Front frame of a tilting touch screen on a shopping cart. Datum: the tilt axis; forward means out of the glass, up along it.
- Rear housing: 244 × 175 mm, corners 18 mm, from 5 below to 170 above; its front edge is 13.7 forward. M3 screws pass its top and bottom edges 9 forward, 88 either side; its inner faces there lie 3 mm in.
- Touch glass: 236 × 167 × 1 mm, corners 14 mm, its face 20 forward. Its flat cable leaves rearward, 50 to one side, 162 up.
- Display, behind the glass: 234 × 143 × 6 mm, visible area 223 × 126 mm, centred 87 up.
- Hinge cover, behind the axis: a 16 mm radius barrel, 140 wide, drawn on by two M3 screws 50 either side, 8.5 below.
- A neck 22 wide must swing at the axis.
- The hinge slips at about 15 N on the top edge.
- 60 a year.

The frame holds glass and display to each other, so both are stuck to one wall: the glass in front, in a recess 1 mm deep with 0.5 mm round it, the display behind. The 223 × 126 mm window matches the visible area, and a slot lets the glass's cable through.

It is sintered in PA12. Tabs, bosses and half a hinge barrel would all draw from a mould front to back, but the tabs' insert holes lie across and would need side cores or drilling; at 60 a year such a mould would hardly pay. Walls are 2.5 mm, and 1.5 mm where the glass is let in; between its stops the hinge gives way at 15 N, which keeps ordinary pushes small.

Four tabs reach back inside the housing and hold M3 inserts for the screws in its edges, so the front shows no screws round the glass. The housing's inner faces are 169 mm apart. Tabs that measure 169 mm over their outer faces would have no play there, while sintered parts vary by some tenths. So each tab's outer face lies 0.2 mm further in, which makes 168.6 mm over both, and the screws draw the gaps up. The inserts are melted in flush, since a proud one would take up the play. A pair that still binds is eased with a file on the tabs, where it doesn't show. Below, the frame runs on as the front of the barrel. Two bosses there sink the heads of the screws that draw the hinge cover on. A gap 0.6 mm wider than the neck on each side lets it swing.

CAD program (CadQuery, mm):

```python
"""Screen bezel."""

from math import cos, radians, sin, tan
import cadquery as cq

FAR = 1200
PANEL_GAP = 0.5
SCREEN_W, SCREEN_Z0, SCREEN_Z1, SCREEN_R, SCREEN_WALL = 244, -5, 170, 18, 2.5
SCREEN_FACE, SCREEN_SPLIT, SCREEN_WAIST, SCREEN_BACK, SCREEN_WEDGE, SCREEN_TAPER = 20, 14, 10, -6, 9, 10
SCREEN_PEAK = 6  # the back reaches higher than the glass
CHIN_W, CHIN_R, CHIN_TOP = 140, 16, 36
NECK_D = 30
KNUCKLE_W = 22
SWING_TOP = 10.5
GLASS_RIM = 4
DISPLAY_VIEW = (223, 126)
DISPLAY_Z = 87
BEZEL_X, BEZEL_Y, BEZEL_PAD, BEZEL_TAB = 9, 88, 3, (9, 8)  # sunk screws through the top and bottom edges
BEZEL_PLAY = 0.2  # between each tab and the housing; the screws draw it up
HATCH_SCREWS, HATCH_SEAT, HATCH_BOSS = [(-50, -8.5), (50, -8.5)], 4.5, 12  # they draw the hinge cover on from behind
TAIL_SLOT = (16, 2.5)
TAIL_AT = (50, 162)
CLEAR = {3: 3.4, 4: 4.5, 6: 6.6, 8: 9}
CAP_HEADS = {3: (5.5, 2.5), 4: (7, 3), 6: (10, 5), 8: (13, 6)}  # ISO 4762: head, key
INSERT_D = 4
INSERT_L = 6


def block(x0=-FAR, x1=FAR, y0=-FAR, y1=FAR, z0=-FAR, z1=FAR):
    return cq.Workplane("XY").box(x1 - x0, y1 - y0, z1 - z0, centered=False).translate((x0, y0, z0))


def rounded_wire(plane, width, height, radius):
    outline = cq.Workplane(plane).rect(width, height).val()
    return outline.fillet2D(radius, outline.Vertices())


def screen_back_x(z):
    return SCREEN_BACK - z * tan(radians(SCREEN_WEDGE))


def screen_body(inset=0):
    """The screen housing: square behind the glass, then a wedge that tapers to its back."""
    height, middle = SCREEN_Z1 - SCREEN_Z0 - 2 * inset, (SCREEN_Z0 + SCREEN_Z1) / 2
    back_z = middle + SCREEN_PEAK / 2
    back = cq.Plane(
        origin=(screen_back_x(back_z) + inset, 0, back_z),
        xDir=(0, 1, 0),
        normal=(cos(radians(SCREEN_WEDGE)), 0, sin(radians(SCREEN_WEDGE))),
    )
    sections = [
        rounded_wire(cq.Plane(origin=(x, 0, middle), xDir=(0, 1, 0), normal=(1, 0, 0)), SCREEN_W - 2 * inset, height, SCREEN_R - inset)
        for x in (SCREEN_FACE - inset, SCREEN_WAIST)
    ]
    sections.append(rounded_wire(back, SCREEN_W - 2 * (SCREEN_TAPER + inset), height + SCREEN_PEAK, SCREEN_R - inset))
    body = cq.Workplane(obj=cq.Solid.makeLoft(sections, True))
    if not inset:
        body = body.faces(">X").edges().fillet(2)
    return body


def chin_body(inset=0):
    """The barrel round the hinge, running out into the screen's back."""
    r = CHIN_R - inset
    top = (screen_back_x(CHIN_TOP) - 1 + inset, CHIN_TOP + inset)
    start, middle = [(r * cos(radians(a)), r * sin(radians(a))) for a in (175, 267.5)]
    body = (
        cq.Workplane("XZ", origin=(0, CHIN_W / 2 - inset, 0))
        .moveTo(*start)
        .threePointArc(middle, (r, 0))
        .lineTo(r, top[1])
        .lineTo(*top)
        .close()
        .extrude(CHIN_W - 2 * inset)
    )
    if not inset:
        body = (
            body.faces("|Y")
            .edges()
            .filter(lambda e: e.Center().z < CHIN_TOP - 1 and e.Center().x < CHIN_R - 1)
            .fillet(4)
        )
    return body


def screen_shell():
    return (
        screen_body()
        .union(chin_body())
        .cut(screen_body(SCREEN_WALL))
        .cut(chin_body(SCREEN_WALL))
        .cut(block(x1=NECK_D / 2 + 0.7, y0=-KNUCKLE_W / 2 - 0.6, y1=KNUCKLE_W / 2 + 0.6, z1=SWING_TOP))  # the neck swings here
    )


def bezel_part():
    return block(x0=SCREEN_SPLIT).union(block(x0=PANEL_GAP, y0=-CHIN_W / 2 - 0.2, y1=CHIN_W / 2 + 0.2, z1=-1))


bezel = screen_shell().intersect(bezel_part())

# screw tabs along the housing's bottom and top edges
width, depth = BEZEL_TAB
tab_x0, tab_x1 = BEZEL_X - width / 2, SCREEN_FACE - 2
for z, way in ((SCREEN_Z0, -1), (SCREEN_Z1, 1)):
    seat = z - way * BEZEL_PAD
    tabs = (
        cq.Workplane("XY", origin=(0, 0, seat - way * BEZEL_PLAY))
        .pushPoints([((tab_x0 + tab_x1) / 2, side * BEZEL_Y) for side in (-1, 1)])
        .rect(tab_x1 - tab_x0, width)
        .extrude(-way * (depth - BEZEL_PLAY))
    )
    insert_holes = (
        cq.Workplane("XY", origin=(0, 0, seat))
        .pushPoints([(BEZEL_X, side * BEZEL_Y) for side in (-1, 1)])
        .circle(INSERT_D / 2)
        .extrude(-way * (INSERT_L + 1))
    )
    bezel = bezel.union(tabs).cut(insert_holes)

# hinge cover screws
bosses = cq.Workplane("YZ").pushPoints(HATCH_SCREWS).circle(HATCH_BOSS / 2).extrude(CHIN_R).intersect(chin_body(1))
shanks = cq.Workplane("YZ").pushPoints(HATCH_SCREWS).circle(CLEAR[3] / 2).extrude(HATCH_SEAT)
heads = (
    cq.Workplane("YZ", origin=(HATCH_SEAT, 0, 0))
    .pushPoints(HATCH_SCREWS)
    .circle((CAP_HEADS[3][0] + 0.7) / 2)
    .extrude(CHIN_R - HATCH_SEAT)
)
bezel = bezel.union(bosses).cut(shanks).cut(heads)

# glass recess, display window and tail slot
glass_rim = GLASS_RIM - 0.5
glass = (
    cq.Workplane("YZ", origin=(SCREEN_FACE, 0, (SCREEN_Z0 + SCREEN_Z1) / 2))
    .rect(SCREEN_W - 2 * glass_rim, SCREEN_Z1 - SCREEN_Z0 - 2 * glass_rim)
    .extrude(-1)
    .edges("|X")
    .fillet(SCREEN_R - glass_rim)
)
display = (
    cq.Workplane("YZ", origin=(SCREEN_FACE, 0, DISPLAY_Z))
    .rect(*DISPLAY_VIEW)
    .extrude(-SCREEN_WALL - 1)
    .edges("|X")
    .fillet(2)
)
tail = cq.Workplane("YZ", origin=(SCREEN_FACE, *TAIL_AT)).slot2D(*TAIL_SLOT).extrude(-SCREEN_WALL - 1)
bezel = bezel.cut(glass).cut(display).cut(tail)

result = bezel
```
